A drone's carbon arm tubes, 25 mm in diameter, are gripped between two opposed halves; you design the half. We need 9,600 a year, and every one should be the same part, above or below the tube.

From the tube axis, the flat plate that backs each half is 19 mm away. Its edges are 22 mm to each side. Two M3 screws pass 18 mm to each side, and 2.25 mm locating holes in the 2 mm plate lie 8 mm to each side. At the motor end there is no lower plate, so there the half itself must hold two M3 nuts, 5.5 mm across flats.

Each screw pulls 330 N. A pair carries up to 136 N across the tube and half of a 2 N m twist. The tube must turn and slide when the screws are eased. Outdoor use to 40 °C.

At 9,600 a year a mould pays, and PA6-GF30 is stiff enough to squeeze a tube. It will creep, so grip must be checked after first use.

The half is 44 mm wide, 10 mm thick and 18.5 mm high. It stops 0.5 mm short of the tube axis, so a pair keeps a 1 mm gap and the screws load the tube.

One screw hole ends in a spigot and the other in a socket. Turn a second half over and they meet. The spigot enters 1.2 mm and has 1 mm left at its end, so it can't hold the halves apart.

A solid block would sink as it cools. Pockets from the back leave 2.2 mm walls, 3.4 mm at the crown, and a whole saddle. Ribs between them carry two pips for the plate's holes. Both screw holes have hexagonal traps 5.44 mm across flats. M3 nuts run from 5.32 to 5.5 mm, so the largest press in, but in a plain hexagon the smallest would have 0.12 mm of play: they couldn't turn, yet they could drop out. So each trap has half-round crush ribs 0.15 mm high on three alternate sides, which bite 0.09 mm into the path of even the smallest nut. Outer faces have 0.6 degrees of draft, widest at the back, where the mould parts.

The model, in CadQuery:

```python
"""Clamp half. The tube runs along x through the origin."""

import math
import cadquery as cq

EDGE = 0.3  # chamfer of the saddle's ends and the spigot's tip, and taper of the pips
NUT_AF = 5.5
TUBE_D = 25
CLAMP_W, CLAMP_T, CLAMP_H = 44, 10, 38  # as a pair
CLAMP_GAP = 1  # stays open, so that the screws squeeze the tube
CLAMP_PITCH, CLAMP_HOLE = 36, 3.2
CLAMP_DRAFT = 0.6  # so that it leaves the mould
CLAMP_CORNER = 0.8
CLAMP_WALL, CROWN_WALL, CLAMP_RIB = 2.2, 3.4, 2.2  # cored from the back, which leaves the saddle whole
CORE_REACH, CORE_DEPTH, CORE_CORNER, CROWN_FLOOR = 14, 13, 1.2, 0.6
PIP_D = 2
PIP_H = 1.6
PIP_PITCH = 16
SPIGOT_D, SPIGOT_L, SOCKET_D = 5.2, 2.2, 5.4  # round the screws: each half's spigot enters the other's socket
TRAP_AF, TRAP_DEPTH = NUT_AF - 0.06, 2  # the mounts' nuts are pressed into these hexagons
CRUSH_RIB = 0.15  # height of the half-round ribs on three sides of each trap, which hold even the smallest nut


def clamp_block():
    """A clamp half before its back is cored: drafted from the back, with saddle, spigot and socket."""
    outline = cq.Sketch().rect(CLAMP_T, CLAMP_W).vertices().fillet(CLAMP_CORNER)
    tube = cq.Workplane("YZ").circle(TUBE_D / 2).extrude(CLAMP_T, both=True)
    spigot = (
        cq.Workplane("XY", origin=(0, CLAMP_PITCH / 2, CLAMP_GAP / 2))
        .circle(SPIGOT_D / 2)
        .extrude(-SPIGOT_L)
        .faces("<Z")
        .chamfer(EDGE)
    )
    socket = (
        cq.Workplane("XY", origin=(0, -CLAMP_PITCH / 2, CLAMP_GAP / 2))
        .circle(SOCKET_D / 2)
        .extrude(SPIGOT_L)
    )
    return (
        cq.Workplane("XY", origin=(0, 0, CLAMP_H / 2))
        .placeSketch(outline)
        .extrude(-(CLAMP_H - CLAMP_GAP) / 2, taper=CLAMP_DRAFT)
        .cut(tube)
        .faces("%CYLINDER")
        .edges("<X or >X")
        .chamfer(EDGE)
        .union(spigot)
        .cut(socket)
    )


def clamp_pocket(wall, middle, length, floor_radius=0):
    """The room of a pocket in the back; its floor follows the saddle."""
    outline = cq.Sketch().rect(CLAMP_T - 2 * wall, length).vertices().fillet(CORE_CORNER)
    pocket = (
        cq.Workplane("XY", origin=(0, middle, CLAMP_H / 2))
        .placeSketch(outline)
        .extrude(-CORE_DEPTH, taper=CLAMP_DRAFT)
        .cut(cq.Workplane("YZ").circle(TUBE_D / 2 + wall).extrude(CLAMP_T / 2, both=True))
    )
    if floor_radius:
        pocket = pocket.faces("%CYLINDER").edges().fillet(floor_radius)
    return pocket


half, side = clamp_block(), CORE_REACH - (PIP_PITCH + CLAMP_RIB) / 2
pockets = [clamp_pocket(CROWN_WALL, 0, PIP_PITCH - CLAMP_RIB, CROWN_FLOOR), *[clamp_pocket(CLAMP_WALL, s * (CORE_REACH - side / 2), side) for s in (-1, 1)]]
back, through = CLAMP_H / 2, (CLAMP_H - CLAMP_GAP) / 2 + SPIGOT_L

for pocket in pockets:
    half = half.cut(pocket)

ribs = (
    cq.Workplane("XY", origin=(0, 0, back))
    .polarArray(TRAP_AF / 2, 30, 360, 3)
    .circle(CRUSH_RIB)
    .extrude(-TRAP_DEPTH)
)
trap = (
    cq.Workplane("XY", origin=(0, 0, back))
    .polygon(6, TRAP_AF / math.cos(math.radians(30)))
    .extrude(-TRAP_DEPTH)
    .cut(ribs)
)
hole = cq.Workplane(
    obj=cq.Solid.makeCone(
        CLAMP_HOLE / 2,
        CLAMP_HOLE / 2 + through * math.tan(math.radians(CLAMP_DRAFT)),
        through,
        pnt=cq.Vector(0, 0, back - through),
    )
)
pip = cq.Workplane(obj=cq.Solid.makeCone(PIP_D / 2, PIP_D / 2 - EDGE, PIP_H, pnt=cq.Vector(0, 0, back)))

for s in (-1, 1):
    half = (
        half.cut(trap.translate((0, s * CLAMP_PITCH / 2, 0)))
        .cut(hole.translate((0, s * CLAMP_PITCH / 2, 0)))
        .union(pip.translate((0, s * PIP_PITCH / 2, 0)))
    )

result = half
```
